An axial impeller lifts water through the middle of a pool robot and needs a housing that makes it pump and keeps children's fingers off it; 60,000 a year. Take heights from the flat deck below and positions from the impeller's axis. The impeller is 66 mm across, from 22 to 40 mm high, with a 20 mm hub, and turns at 2,800 rpm. Water comes in from all sides between the deck and the impeller. Four posts end at 41.5 mm, at 22 mm fore and aft and 45 mm to each side, and take 3.5 mm screws. The same screws clamp an exhaust hood on top, whose foot is 77 mm wide and runs from 39.5 mm in front of the axis to 45 mm behind it. The 5.6 mm test finger of IEC 61032 must not get in from the side. The impeller is already fitted when this part goes on from above.

The impeller needs a close ring and the finger needs a fence, and one ABS moulding can be both, with a second, flat ring to tie the fence's feet. The ring has a bore of about 69 mm, which leaves some 1.5 mm at the blade tips. Its lower edge is flared to lead the water in and to help it over the impeller during assembly.

Below the ring, 36 radial vanes hang to 1 mm above the deck. They are 1.3 mm thick at the foot and thicker above, so the way between their inner edges is at most 2π × 35.2 / 36 − 1.3 = 4.8 mm, under the finger's 5.6. The slots are 17.5 mm high, average 4.6 mm and add up to 36 × 4.6 × 17.5 = 2,900 mm². The impeller's own annulus is 3,100 mm², so the fence is only 6% tighter than the impeller.

Vanes that hung free at the foot would not keep the finger out: 0.5 N sideways near the foot would bend one by 0.5 × 17³ / (3 × 2,300 × 0.79) = 0.45 mm, and two neighbours need only 0.4 mm each to let 5.6 mm through. So a flat ABS ring, 69 mm inside, 79 mm outside and 1.5 mm thick, ties all 36 feet. It has a slot for each foot and is cemented on, flush with their ends. The slots hold the feet sideways, which leaves less to the cement than a joint under each small foot would. With both ends held, 10 N bends a vane about 0.3 mm at mid-height, where the finger needs 0.5 mm.

A 2.5 mm flange matches the hood's foot and rests on the four posts. The impeller's ring and the vanes all draw downward, so the mould needs no slides. The foot ring would close the slots below, so it is moulded separately.

CAD program (CadQuery, mm):

```python
"""Shroud. The deck is at z = 121 (BOX_LID), the impeller's axis at x = 88, y = 0, and x runs to the rear."""

from math import radians, tan
import cadquery as cq

WALL = 2.5
DRAFT = 0.6
SMALL, MEDIUM, LARGE = 2.9, 3.5, 4.2  # thread-forming screws
CLEAR = {SMALL: 3.3, MEDIUM: 4.0, LARGE: 4.7}
BOX_TOP = 118
BOX_WALL = 3
BOX_LID = BOX_TOP + BOX_WALL
PUMP_X = 88
IMPELLER_R = 33
IMPELLER_FROM = 143
TIP_GAP = 1.5
SHROUD_DECK, MANIFOLD_REAR, SHROUD_SCREWS = 162.5, 132, [(x, s * 45) for x in (66, 110) for s in (-1, 1)]


def lean(height, draft=DRAFT):
    return abs(height) * tan(radians(draft))


def peg(x, y, start, end, d, draft=DRAFT):
    """A round of diameter d at start that narrows toward end by the draft."""
    long = abs(end - start)
    way = cq.Vector(0, 0, 1 if end > start else -1)
    cone = cq.Solid.makeCone(d / 2, d / 2 - lean(long, draft), long, cq.Vector(x, y, start), way)
    return cq.Workplane(obj=cone)


SHROUD_R = IMPELLER_R + TIP_GAP
INLET_VANES = 36


def shroud_flange(z):
    front, rear = PUMP_X - SHROUD_R - 5, MANIFOLD_REAR + 1
    plate = (
        cq.Workplane("XY", origin=((front + rear) / 2, 0, z))
        .rect(rear - front, 2 * (SHROUD_R + 4))
        .extrude(WALL)
        .edges("|Z")
        .fillet(9)
    )
    ears = (
        cq.Workplane("XY", origin=(0, 0, z))
        .pushPoints([(x, 0) for x, y in SHROUD_SCREWS if y > 0])
        .rect(10, 100)
        .extrude(WALL)
        .edges("|Z")
        .fillet(4.5)
    )
    return (
        plate.union(ears)
        .faces(">Z")
        .workplane(origin=(0, 0, 0))
        .pushPoints(SHROUD_SCREWS)
        .hole(CLEAR[MEDIUM])
    )


r, foot, top = SHROUD_R, IMPELLER_FROM - 2, SHROUD_DECK + WALL
shroud = (
    shroud_flange(SHROUD_DECK)
    .union(peg(PUMP_X, 0, SHROUD_DECK, foot, 2 * (r + WALL + 0.4)))
    .cut(peg(PUMP_X, 0, foot, top + 1, 2 * r + 0.3))
    .cut(peg(PUMP_X, 0, foot, foot + 2.5, 2 * r + 2.8, 30))
)

# guide vanes round the inlet, which also keep fingers out
vane_height = SHROUD_DECK - (BOX_LID + 1)
vanes = (
    cq.Workplane("YX", origin=(PUMP_X, 0, SHROUD_DECK))
    .polarArray(r + 2, 180 / INLET_VANES, 360, INLET_VANES)
    .rect(2.6 + 2 * lean(vane_height), 1.3 + 2 * lean(vane_height))
    .extrude(vane_height, taper=DRAFT)
)

# the foot ring, moulded separately with a slot for each vane and cemented on, so that no finger can spread them
ring = cq.Workplane("XY", origin=(PUMP_X, 0, BOX_LID + 1)).circle(r + 5).circle(r).extrude(1.5)

result = shroud.union(vanes).union(ring)
```
